This is the fixed upright of a wheeled hospital stand, and a sliding tube with the working head rises out of it. Measured up from its lower end, it stands on a foot with a 44.3 mm spigot, 55 mm long, and a 52 mm flange; a collar with an equal spigot and a 50 mm rim sits on top, its shoulder at 341.5 mm. An M5 screw enters the foot from each of two opposite sides at 46.5 mm, at 146 and 326 degrees round the axis, and one M4 screw enters the collar at 330.5 mm, at 180 degrees. A 32 mm liner stands inside. The head bends the upright with 44 N m, the room is a ward that is wiped down daily, and 300 are needed a year.

The upright has to join two spigots in line and carry 44 N m. A sawn length of 50 x 3 mm S235 tube does both, and its outside is flush with the collar. Even in the bored end, less the two foot-screw holes, the section modulus is about 3,950 mm³, so the stress is only 11 MPa.

The fit needs more care than the strength. Welded tube has a seam inside and its bore varies, so a spigot would not seat in the raw 44 mm bore. Both mouths are therefore bored to 44.4 mm, which leaves 0.1 mm of play and a 2.8 mm wall. The bores are 56 mm deep, 1 mm more than the spigots, so the rims seat first. A 0.5 mm chamfer leads each spigot in.

The screw holes, 5.5 mm for M5 and 4.5 mm for M4, go through one wall each. They are drilled in a jig, because they must meet threads in the spigots. The outside is painted black; the bored mouths stay bare to keep their fit.

The model, in FreeCAD:

```python
"""Outer column. On z = 0, the collar's screw toward -x."""

import FreeCAD as App
import Part
from FreeCAD import Vector
from math import cos, radians, sin

EDGE = 0.5  # lead-in chamfer
CLEAR = {2: 2.4, 3: 3.4, 4: 4.5, 5: 5.5, 6: 6.6, 8: 9, 10: 11}
LEG_Z = 97
CROSS_H = 15
DECK = LEG_Z + CROSS_H / 2
OUTER_D, OUTER_WALL, OUTER_TOP = 50, 3, 449
FOOT_FLANGE = 3
MOUTH_D = 44.4
MOUTH_L = 56
FOOT_SCREW_Z, FOOT_SCREW_YAW = 154, -58
COLLAR_SCREW_Z = 438
BOX_YAW = -24
Z = Vector(0, 0, 1)


def turned(point, angle):
    a = radians(angle)
    return point[0] * cos(a) - point[1] * sin(a), point[0] * sin(a) + point[1] * cos(a)


def hole(piece, at, way, d, depth):
    """Drills the piece, from at along way."""
    return piece.cut(Part.makeCylinder(d / 2, depth, at, way))


def lead_in(piece, at, way, d):
    """Chamfers the mouth of a hole."""
    return piece.cut(Part.makeCone(d / 2 + EDGE, 0, d / 2 + EDGE, at, way))


foot = DECK + FOOT_FLANGE
part = Part.makeCylinder(OUTER_D / 2, OUTER_TOP - foot)
part = part.cut(Part.makeCylinder(OUTER_D / 2 - OUTER_WALL, OUTER_TOP - foot))
for z, way in ((0, Z), (OUTER_TOP - foot, Vector(0, 0, -1))):
    part = hole(part, Vector(0, 0, z), way, MOUTH_D, MOUTH_L)
    part = lead_in(part, Vector(0, 0, z), way, MOUTH_D)
for z, yaw, d in ((COLLAR_SCREW_Z, 180, 4), (FOOT_SCREW_Z, FOOT_SCREW_YAW - BOX_YAW, 5), (FOOT_SCREW_Z, FOOT_SCREW_YAW - BOX_YAW + 180, 5)):
    x, y = turned((1, 0), yaw)
    way = Vector(x, y, 0)
    part = hole(part, way * (OUTER_D / 2) + Z * (z - foot), way * -1, CLEAR[d], 2 * OUTER_WALL)

result = part
Part.show(result)
```
